Close the side of a robot's shoulder gearcase and carry the reducer that swings the arm. Datum: the shoulder axis, and the joint plane with the frame; depths run outward from it. The frame's outline is a band round three circles: radius 164 mm at (0, 0), 160 at (20, 10.5) and 104 at (72, −146.5), x forward and z up. Its opening lies 26 mm inside.

The reducer's case is 216 mm across. Its 250 mm flange bears 23 mm out, with twelve M10 holes on 233 mm. The wheel on its input meshes with an idler in the frame, 167.5 mm from the axis. Peak torque is 2,400 N m.

Outside, a damper on the arm sweeps depths 51 to 69 mm, radii 111 to 178. Its flat ends reach out to 159 and lie 24 mm off radial lines fanned 16° from the arm. They must meet something solid 2° beyond −95° and +155° from upright. The gripper's hose is clipped to the outer face with an M8 screw at (31.6, −222.4). Oil inside, coolant outside. 1,200 a year.

Reducer seat, oil wall and end stops all belong to one piece, so I cast it in A356 in sand, with one core, and mill it from both sides.

The outer face lies 49 mm out, 2 mm clear of the damper. From it two lugs rise to 66 mm, 3 mm short of the arm, with their faces set at the two stop angles. Lugs and arm are both rough castings there, good to about ±0.8 mm each: together that could close the 1 mm that lugs of 68 mm would leave, and the arm would rub. The lugs still meet 15 mm of the damper's 18. At the motor's peak alone a lug takes 2,400 / 0.135 = 17.8 kN, and a crash adds to that, so the lugs are solid and run into the face. In a sharp corner there a cast lug would crack first, so a 2 mm radius runs all round each foot, which just fits under the damper.

The reducer is centred in a bored 216 mm seat and held by M10 threads 18 mm deep. Twelve M8 screws join the cover to the frame, none nearer the axis than 149 mm. The peak torque then puts no more than about 1.4 kN across each. Two dowels keep the gears at their distance. The screw heads lie sunk, out of the damper's way, and two plugs serve for filling and oil level.

The part in build123d (millimetres):

```python
"""Shoulder cover, drawn where it sits on the robot: the shoulder axis runs along y through x = 150, z = 486.5; the joint is at y = -82, and outward is -y."""

import math
from collections import namedtuple
from build123d import *

SHOULDER_X, SHOULDER_Z = 150, 486.5
RANGE = {1: (-180, 180), 2: (-95, 155), 3: (-245, 65), 4: (-200, 200), 5: (-120, 120), 6: (-400, 400)}
SHOULDER_Y = -139
OVERRUN = 2  # degrees from the end of a range to its stop
DRAFT, STOCK, LEAD_IN = 1.5, 3, 0.5
DOWEL_SLIP = 8.03  # an 8 m6 dowel is pressed into one piece, and the other slips over it
PITCH = {3: 0.5, 4: 0.7, 5: 0.8, 6: 1, 8: 1.25, 10: 1.5, 12: 1.75}
CLEAR = {3: 3.4, 4: 4.5, 5: 5.5, 6: 6.6, 8: 9, 10: 11, 16: 18}
DRILL_POINT, MARK_POINT, TAP_RUN_OUT = 140, 118, 2.5  # degrees; pitches drilled below a thread
Cycloid = namedtuple("Cycloid", "bore pilot carrier case length flange seat flange_t case_circle case_screw out_circle out_screw hub hub_top hub_circle hub_screw sleeve seal seal_at dowel")
BIG_RV = Cycloid(60, 72, 176, 216, 73, 250, 34, 20, 233, 10, 98, 10, 100, 84, 86, 6, 142, 75, 126, 62)
RV_SCREWS = 12


def spot(up, level, u=0, v=0):
    return Vector(*{"X": (level, u, v), "Y": (u, level, v), "Z": (u, v, level)}[up[-1]])


def sign(up):
    return -1 if up[0] == "-" else 1


def plane(up, level, u=0, v=0):
    return Plane(spot(up, level, u, v), x_dir=(0, 1, 0) if up[-1] == "X" else (1, 0, 0), z_dir=spot(up, sign(up)))


def on(up, level, u=0, v=0, turn=0):
    return plane(up, level, u, v).location * Rot(0, 0, turn)


def polar(radius, angle, centre=(0, 0)):
    return centre[0] + radius * math.cos(math.radians(angle)), centre[1] + radius * math.sin(math.radians(angle))


def bolt_circle(d, count, first=0, centre=(0, 0)):
    return [polar(d / 2, first + 360 * k / count, centre) for k in range(count)]


def swung(circles, angle, centre=(0, 0)):
    """Circles turned about their origin, which then lies at centre."""
    return [(*polar(v, angle + 90, polar(u, angle, centre)), r) for u, v, r in circles]


def inset(circles, by):
    return [(u, v, r - by) for u, v, r in circles]


def on_rim(circle, by, *angles):
    return [polar(circle[2] - by, angle, circle) for angle in angles]


def arcs(circles):
    """A band stretched round circles (u, v, r): each circle that it touches, with the angles between which it does."""
    here, angle, found = max(circles, key=lambda c: polar(1, 0.7)[0] * c[0] + polar(1, 0.7)[1] * c[1] + c[2]), 0.7, []
    while True:
        turns = [((math.degrees(math.atan2(c[1] - here[1], c[0] - here[0]) - math.acos((here[2] - c[2]) / far)) - angle - 1e-7) % 360 + 1e-7, c)
                 for c in circles if (far := math.dist(c[:2], here[:2])) > abs(here[2] - c[2])]
        if not turns:
            return [(here, 0, 360)]
        turn, after = min(turns)
        if angle + turn > 360.7:
            return [(here, angle - 360, found[0][2])] + found[1:]
        found.append((here, angle, angle + turn))
        here, angle = after, angle + turn


def outline(circles):
    """The sketch inside that band."""
    bends = arcs(circles)
    with BuildSketch() as sketch:
        if len(bends) == 1:
            with Locations(Location(bends[0][0][:2], 37)):
                Circle(bends[0][0][2])
        else:
            with BuildLine():
                for (c, a, b), (after, _, _) in zip(bends, bends[1:] + bends[:1]):
                    ThreePointArc(*on_rim(c, 0, a, (a + b) / 2, b))
                    Line(*on_rim(c, 0, b), *on_rim(after, 0, b))
            make_face()
    return sketch.face()


def slab(circles, axis, start, end, edge=0, draft=DRAFT):
    """A body with that outline at start, which narrows by its draft toward end, where its edge is rounded."""
    face = plane(("+" if end > start else "-") + axis, start)
    with BuildPart() as body:
        extrude(outline([(*tuple(face.to_local_coords(spot(axis, start, u, v)))[:2], r) for u, v, r in circles]), abs(end - start), dir=(0, 0, 1), taper=draft)
        if edge:
            fillet(body.faces().sort_by(Axis.Z)[-1].edges(), edge)
    return body.solid().moved(face.location)


def blend(part, radius):
    """Fillets the seam that the last feature made."""
    fillet(part.edges(Select.NEW), radius)


def revolved(points, place=Location()):
    """A round body from its half section (r, z)."""
    with BuildPart() as body:
        with BuildSketch(Plane.XZ):
            Polygon(*points, align=None)
        revolve(axis=Axis.Z)
    return body.solid().moved(place)


Cut = namedtuple("Cut", "kind up level at d depth rise cored pitch", defaults=(0, 0, 0, 0, 0))


def cutter(cut):
    """What one hole takes away, with its mouth at the origin."""
    r, top = cut.d / 2, cut.rise
    if cut.kind == "tap":
        pitch = cut.pitch or PITCH[cut.d]
        core, deep = round(cut.d - pitch + 0.01, 1) / 2, cut.depth + TAP_RUN_OUT * pitch
        side = [(r, top), (r, -cut.depth), (core, -cut.depth), (core, -deep), (0, -deep - core / math.tan(math.radians(DRILL_POINT / 2)))]
    elif cut.kind in ("drill", "mark"):
        side = [(r, top), (r, -cut.depth), (0, -cut.depth - r / math.tan(math.radians((MARK_POINT if cut.kind == "mark" else DRILL_POINT) / 2)))]
    elif cut.kind == "ream":
        core, deep = r - 0.1, cut.depth + 1
        side = [(r + LEAD_IN, 0), (r, -LEAD_IN), (r, -cut.depth), (core, -cut.depth), (core, -deep), (0, -deep - core / math.tan(math.radians(DRILL_POINT / 2)))]
    elif cut.kind == "seat":
        side = [(r + LEAD_IN, 0), (r, -LEAD_IN), (r, -cut.depth), (0, -cut.depth)]
    else:
        side = [(r, top), (r, -cut.depth), (0, -cut.depth)]
    return revolved([(0, side[0][1])] + side)


def mouths(cut, lift=0):
    return [on(cut.up, cut.level + sign(cut.up) * lift, *point) for point in cut.at]


def machine(cuts):
    """Takes the features out of the part that is being built."""
    holes = []
    for cut in cuts.values():
        if cut.kind in ("face", "pocket", "slot"):
            way = sign(cut.up)
            add(slab(inset(cut.at, -2 * (cut.kind == "face")), cut.up[1], cut.level - way * cut.depth, cut.level + way * (cut.rise + 0.5), draft=0), mode=Mode.SUBTRACT)
        else:
            tool = cutter(cut)
            holes += [tool.moved(place * Rot(0, 0, 23)) for place in mouths(cut)]
    if holes:
        add(holes, mode=Mode.SUBTRACT)


def flat(up, level, circles, rise=STOCK, rim=0):
    """A milled face; with rim, only a band so wide along the outline is metal."""
    return Cut("face", up, level, circles, d=rim, rise=rise)


def case_screws(rv, centre=(0, 0)):
    return bolt_circle(rv.case_circle, RV_SCREWS, 15, centre)


def oil_ports(up, level, points, wall, rise=2, name="oil"):
    """Seats for DIN 908 M10 x 1 plugs."""
    return {f"{name} plug seats": Cut("bore", up, level, points, 17, 0, rise), f"{name} ports": Cut("tap", up, level, points, 10, wall + 2, pitch=1)}


def zero_mark(up, level, *points):
    """A dimple that lines up with one on the next link when their axis stands at 0."""
    return Cut("mark", up, level, list(points), 3, 1, 2)


SHOULDER = (SHOULDER_X, SHOULDER_Z)
TOWER = [(*SHOULDER, 164), (170, 497, 160), (222, 340, 104)]
TOWER_RIM = 26
COVER_JOINT = -82
COVER_FACE = SHOULDER_Y + 8
COVER_SCREWS = (on_rim(TOWER[2], 16, -20, -50, -84, -130) + [(311, 400), (100, 334)] + on_rim(TOWER[1], 16, 0, 38, 76) + on_rim(TOWER[0], 15, 118, 162, 205))
COVER_DOWELS = [(313, 450), *on_rim(TOWER[0], 14, 185)]
COVER_SEAT = SHOULDER_Y + BIG_RV.seat
Stop = namedtuple("Stop", "inner outer seat high spread")  # the lugs' radii; y of the damper's seat, its height, and the angle by which each leg fans out
SHOULDER_STOP = Stop(111, 159, -151, 18, 16)
DAMPER_HALF = 24


def stop_corners(stop, limit, side, back=0, centre=(0, 0)):
    """Two corners of a cover's lug, so far behind the face that the damper meets; the arm points along limit at the end of its range."""
    r = 4
    v = DAMPER_HALF + r + back
    return swung([(math.sqrt(radius ** 2 - v ** 2), side * v, r) for radius in (stop.inner + r, stop.outer - r)], limit + side * (OVERRUN + stop.spread), centre)


SHOULDER_LUGS = [[corner for back in (0, 16) for corner in stop_corners(SHOULDER_STOP, 90 - limit, side, back, SHOULDER)] for limit, side in zip(RANGE[2], (1, -1))]
COVER_CLIP = polar(86, -118, TOWER[2])
SHOULDER_COVER_CUTS = {
    "joint face": flat("+Y", COVER_JOINT, TOWER, rim=30),
    "flange seat": Cut("bore", "+Y", COVER_SEAT, [SHOULDER], BIG_RV.flange + 4, 0, STOCK + 1, 204),
    "case seat": Cut("seat", "+Y", COVER_SEAT, [SHOULDER], BIG_RV.case, COVER_SEAT - COVER_FACE + 0.5, cored=204),
    "case screws": Cut("tap", "+Y", COVER_SEAT, case_screws(BIG_RV, SHOULDER), 10, 18),
    "dowels": Cut("ream", "+Y", COVER_JOINT, COVER_DOWELS, DOWEL_SLIP, 11),
    "cover screws": Cut("drill", "+Y", COVER_JOINT, COVER_SCREWS, CLEAR[8], 40),
    "screw seats": Cut("bore", "-Y", COVER_JOINT - 38, COVER_SCREWS, 19, 0, 12),
    "hose clip screw": Cut("tap", "-Y", COVER_FACE, [COVER_CLIP], 8, 14),
    **oil_ports("-Y", COVER_FACE + 3, [(285, 545), (290, 499)], 27, 4),  # filling and level
    "zero mark": zero_mark("-Y", COVER_FACE, polar(113, 180, SHOULDER)),
}


def shoulder_cover_skin():
    """The lugs end 3 mm short of the arm, as both are rough castings; the radius at their feet just fits under the damper."""
    with BuildPart() as skin:
        add(slab(inset(TOWER, 2), "Y", COVER_JOINT + STOCK, COVER_FACE, 7))
        add([slab(lug, "Y", COVER_FACE + 6, SHOULDER_STOP.seat + 3, 1) for lug in SHOULDER_LUGS])
        blend(skin, 2)
    return skin.solid()


def shoulder_cover_room():
    with BuildPart() as room:
        add(slab(inset(TOWER, TOWER_RIM), "Y", COVER_JOINT + STOCK + 2, COVER_SEAT + STOCK, 5))
        add(slab([(180, 325, 20), (222, 308, 38), (268, 355, 24)], "Y", COVER_SEAT + 4, COVER_FACE + 12, 5))
        add(slab([(*SHOULDER, BIG_RV.case / 2 - 4)], "Y", COVER_SEAT + 4, COVER_FACE - 1))
    return room.solid()


with BuildPart() as part:
    add(shoulder_cover_skin())
    add(shoulder_cover_room(), mode=Mode.SUBTRACT)
    machine(SHOULDER_COVER_CUTS)

result = part.part
```
